- Joins a stem to a contact disc in a vacuum switch, and leads the current so that it makes a magnetic field along the axis. Two equal cups face each other, and their fields must add.
- Datum: the cup's back, z = 0, disc side positive.
- Stem: a 23.9 mm spigot, seated 3.1 mm deep behind the back.
- Round that seat, on one cup: a 0.6 mm sheet with a 36.1 mm hole, then a bellows cuff of 36 mm bore and 2 mm length.
- Disc: 54 mm across, with a spigot 37.9 mm across and 2 mm long that enters the cup.
- A post, 23.9 mm across and 11 mm long, stands between cup and disc spigot and takes the 3,300 N of closing force.
- 1,250 A; 31.5 kA for 4 s.
- A shield of 72 mm bore surrounds it; keep 9 mm. Behind the moving cup it narrows to 66 mm: with the contacts open, this shoulder starts 2.6 mm behind the back, and its inner edge is rounded to R2. Behind the fixed cup its rim curls in to 62.4 mm; this curl, of R2 outside, starts 4.7 mm behind the back.
- 40,000 a year.

To make an axial field the current must run round the axis, so the cup's wall is cut into a coil. It is 54 mm outside, as the 9 mm gap allows, and 38 mm inside. Six slots of 1.6 mm lie 24° from the horizontal and leave slanted fingers. All have one hand, so two cups face to face drive the field the same way.

The fingers total about 393 mm², which gives 3.2 A/mm² in service and some 170 K from cold in the 4 s fault. OFHC copper keeps both low. The blank is forged and turned; the slots are plane, so an 80 mm saw cuts them.

The cup is 18 mm high. A 1 mm recess in its floor centres the post, with 5 mm of copper beneath. The hub behind has a 24 mm socket for the stem, and its 35.9 mm outside takes sheet and cuff, with a 0.5 mm lead-in. The back's outer edge is coned and rounded to R2 to ease the field, and to stay 9.1 mm from the shield's shoulder when open and 9.3 mm from its curled rim; the round alone would leave 8.0 and 7.9 mm.

The model, in build123d:

```python
"""Contact cup. Its slanted fingers are the coil that makes the axial field; its hub takes the stem, and the bellows' lower cuff."""

from build123d import *

BORED = 0.1
EDGE = 0.3
SCREEN_T = 0.6
SPIGOT_D = 24
CONTACT_D, CUP_BORE, CUP_H, CUP_DEPTH = 54, 38, 18, 12
CUP_BACK_D, CUP_CONE, CUP_ROUND = 42, 2.5, 2
SLOTS, SLOT_W, SLOT_SLOPE, SLOT_MOUTH = 6, 1.6, 24, 10
SAW_D, SAW_AT = 80, (-3, -47)  # DIN 1838 saw, in the slot's plane from its mouth
SUPPORT_D = 24
REGISTER = 1
BELLOWS_BORE = 36
CUFF, LEAD_IN = 2, 0.5
CUFF_SEAT = CUFF + LEAD_IN
HUB_H = SCREEN_T + CUFF_SEAT
SLOT_PLACE = Location((SLOT_MOUTH, 0, CUP_H), (0, -SLOT_SLOPE, 0))


def shaft_r(hole, play=BORED):
    """Radius of the spigot that is brazed into a hole."""
    return (hole - play) / 2


def corners(sketch, *points):
    return [sketch.vertices().sort_by_distance(point)[0] for point in points]


outer, bore, floor = CONTACT_D / 2, CUP_BORE / 2, CUP_H - CUP_DEPTH
socket, hub, recess = SPIGOT_D / 2, shaft_r(BELLOWS_BORE), SUPPORT_D / 2
with BuildPart() as cup:
    with BuildSketch(Plane.XZ) as section:
        Polygon((0, 0), (socket, 0), (socket, -HUB_H), (hub, -HUB_H), (hub, 0), (CUP_BACK_D / 2, 0), (outer, CUP_CONE),
                (outer, CUP_H), (bore, CUP_H), (bore, floor), (recess, floor), (recess, floor - REGISTER),
                (0, floor - REGISTER), align=None)
        fillet(corners(section, (outer, CUP_CONE)), CUP_ROUND)
        chamfer(corners(section, (hub, -HUB_H)), LEAD_IN)
        chamfer(corners(section, (bore, CUP_H)), EDGE)
    revolve(axis=Axis.Z)
    with PolarLocations(0, SLOTS), Locations(SLOT_PLACE * Pos(*SAW_AT)):
        Cylinder(SAW_D / 2, SLOT_W, mode=Mode.SUBTRACT)

result = cup.part
```
